Twelve of these, in six touching pairs, carry 630 A (20 kA for 4 s) from a round stud to a contact arm. We need 720,000 a year. Heights are from the arm's shoulder, radii from the common axis.

- Arm: 22 radius below its shoulder, 17.5 radius seat from 0 to 12, then an 18.25 radius bead that must spread the parts.
- Stud: 17.5 radius, arriving from above, its end stopping between 30 and 40.
- At rest both contact surfaces stand at 16.5 radius. Either end lifts up to 2.
- Two guide rings, 39 bore, 1.5 thick, undersides at 0 and 36.5, riveted to three posts as one cage. Their slots are 5.4 wide with floors at 22.5 radius; a pair needs 0.4 side play.
- The rings must not slide off along the axis.
- Four 6 mm garter springs, centred at 5.3, 13.8, 41.8 and 50.3, reach in to 29.7 radius and give 49 N per end.
- Stud entry: 58 N at most per part.

The part must conduct well, slide in a slot and be made by the hundred thousand, so it is a flat blank of hard copper ETP, 2.5 mm thick, standing on edge. Two fill a 5.4 slot with 0.4 play. Silver plating keeps the contact faces low in resistance.

The web is 9 mm deep, or 7.3 at a spring groove: 52.5 A over 18.25 mm² is 2.9 A/mm².

The head slopes at 35 degrees, so entry takes 49 × tan(35° + 5.7°) = 42 N, or 51 N at friction 0.2. A 15 degree ramp on the heel lets the bead spread it. The heel's square sole sits 0.4 above the lower ring and takes the thrust. A 3.5 mm lug sits 0.4 under the upper ring, so the rings are trapped both ways.

Flat faces would touch the stud on the sheared edge at the pair's seam. Both contact faces are therefore coined to 6 mm radius across the thickness. Grooves of 3.1 radius seat the springs.

The part in build123d (millimetres):

```python
"""Contact finger. The blank on edge, with its two contact faces coined."""

from math import radians, tan
from build123d import *

STUD_D = 35  # standard fixed contact for a tulip 35
ARM_BEAD_D = 36.5  # rounded in front; its 30 degree rear flank holds the heels as the stud leaves
LIFT = 1  # of a finger on the stud
RING_T = 1.5
SLOT_FLOOR = 22.5  # from the axis: the fingers' stop, which sets the free bore
END_PLAY = 0.4  # between a heel and the lower ring, and between a lug and the upper ring
POST_L = 35
FINGER_T = 2.5
FINGER_L = 57.5
FINGER_BACK = 31.5  # from the axis
CROWN_R = 4.5
LEAD_IN = 35  # degrees: the slope on which the stud lifts the finger
TIP_R = 4
CHIN_Z = 44
CHIN_R = 1.3
HEEL_Z = 13
HEEL_R = 1.5  # holds behind the arm's bead
HEEL_LEAD_IN = 15  # degrees: the slope on which the bead lifts the finger
FOOT_H = 2.2
LUG_L, LUG_TIP_H, LUG_ROOT_H = 3.5, 2.5, 4.5  # hooks under the upper ring, about which the finger rocks onto the arm
CORNER_R = 1.25
EDGE_R = 0.5
FACE_R = 6  # coined across crown and heel, so that stud and arm bear on the face and clear its corners
COIN_DEPTH = 0.05  # at the middle of the face
GROOVE_R = 3.1
GROOVE_FLOOR = 29.8  # from the axis; the springs press here
GROOVE_PITCH = 8.5
COIL_D = 6
SPRING_GAP = 2 * END_PLAY  # over a ring, so that the cage stops on the heels and never on the coils
CROWN = STUD_D / 2 - LIFT
BEAD_LIFT = ARM_BEAD_D / 2 - CROWN
RING_Z = [FOOT_H, FOOT_H + RING_T + POST_L]
SOLE_Z, LUG_Z = RING_Z[0] + RING_T + END_PLAY, RING_Z[1] - END_PLAY
RAMP_Z = SOLE_Z + BEAD_LIFT / tan(radians(HEEL_LEAD_IN))
SPRING_Z = [z + RING_T + SPRING_GAP + COIL_D / 2 + up for z in RING_Z for up in (0, GROOVE_PITCH)]


def finger_blank():
    """The flat outline: x runs outward from the contact's axis, y along it from the foot, 2.2 below the arm's shoulder."""
    slope, crown_x, lug_x = tan(radians(LEAD_IN)), CROWN - COIN_DEPTH, SLOT_FLOOR - LUG_L
    chin_x = crown_x + CROWN_R - CROWN_R / tan(radians(45 - LEAD_IN / 2))
    corners = [
        (SLOT_FLOOR, 0, EDGE_R), (FINGER_BACK, 0, EDGE_R), (FINGER_BACK, FINGER_L, EDGE_R),  # foot and back
        (chin_x + (FINGER_L - CHIN_Z) * slope, FINGER_L, TIP_R), (chin_x, CHIN_Z, CROWN_R), (SLOT_FLOOR, CHIN_Z, CHIN_R),  # head
        (SLOT_FLOOR, LUG_Z, EDGE_R), (lug_x, LUG_Z, EDGE_R), (lug_x, LUG_Z - LUG_TIP_H, CORNER_R),  # lug
        (SLOT_FLOOR, LUG_Z - LUG_ROOT_H, CORNER_R), (SLOT_FLOOR, HEEL_Z, EDGE_R),  # web
        (crown_x, HEEL_Z, HEEL_R), (crown_x, RAMP_Z, CROWN_R),  # heel
        (crown_x + BEAD_LIFT, SOLE_Z, CORNER_R), (SLOT_FLOOR, SOLE_Z, EDGE_R)]  # sole
    with BuildSketch() as outline:
        with BuildLine():
            FilletPolyline([c[:2] for c in corners], radius=[c[2] for c in corners], close=True)
        make_face()
        with Locations([(GROOVE_FLOOR + GROOVE_R, z) for z in SPRING_Z]):
            Circle(GROOVE_R, mode=Mode.SUBTRACT)
        lips = outline.vertices().group_by(Axis.X)[-1].sort_by(Axis.Y)[1:-1]
        fillet(lips, EDGE_R)
    return outline.face()


blank = Plane.XZ * finger_blank()
with BuildPart() as finger:
    extrude(blank, amount=FINGER_T / 2, both=True)
    for low, high in ((CHIN_Z, FINGER_L), (SOLE_Z, HEEL_Z)):
        edges = blank.edges().filter_by_position(Axis.Z, low + EDGE_R / 2, high - EDGE_R / 2)
        path = Wire(edges.filter_by_position(Axis.X, 0, SLOT_FLOOR + TIP_R))
        with BuildSketch(Plane(path @ 0, x_dir=(0, 0, (low + high) / 2 - (path @ 0).Z), z_dir=path % 0)):
            Rectangle(FINGER_T / 2, 1.5 * FINGER_T)
            with Locations((COIN_DEPTH + FACE_R, 0)):
                Circle(FACE_R, mode=Mode.SUBTRACT)
        sweep(path=path, mode=Mode.SUBTRACT)

result = finger.part
```
